Each spray nozzle of a crop drone screws onto a hollow stalk, and the joint must not drip. The stalk is 14 mm outside and 10 mm inside, with an M14 x 1 thread and a flat end. The nozzle's threaded socket is 13.7 mm deep and has a 6 mm hole in its flat floor. Its thread is 12 mm long; below that the socket is plain, 14 mm across. The stalk is screwed in 12 mm deep.

Design the seal between the two. The pump can reach 4 bar, and the liquid is a water-based pesticide, at about 1.2 L/min. Dealers change nozzles with bare hands, so the seal should be cheap to replace. Four aircraft positions make 480 a year.

The stalk's end stops 13.7 - 12 = 1.7 mm above the socket's floor. A 2 mm flat ring fills that gap with 0.3 mm of squeeze, or 15%. At 1 mm pitch that is about a third of a turn after first touch. EPDM suits water-based chemicals, and rings cut from sheet by laser are cheap to replace.

The outside is 13.8 mm, just under the thread's 14 mm, so the ring lies across nearly all of the stalk's 2 mm wall. Its rubber bends past the thread as it is pushed in.

The 8 mm bore lies between the floor's 6 mm hole and the stalk's 10 mm bore. The rubber therefore can't cover the hole and choke the flow, even if the ring sits a little off centre.

CAD program (OpenSCAD, mm):

```openscad
// Nozzle seal.

$fn = 96;

nozzle_seal = [8, 13.8, 2];  // under the faced end of the stalk

eps = 0.01;

module ring(bore, outside, height) {
    difference() {
        cylinder(d = outside, h = height);
        translate([0, 0, -eps])
            cylinder(d = bore, h = height + 2 * eps);
    }
}

ring(nozzle_seal[0], nozzle_seal[1], nozzle_seal[2]);
```
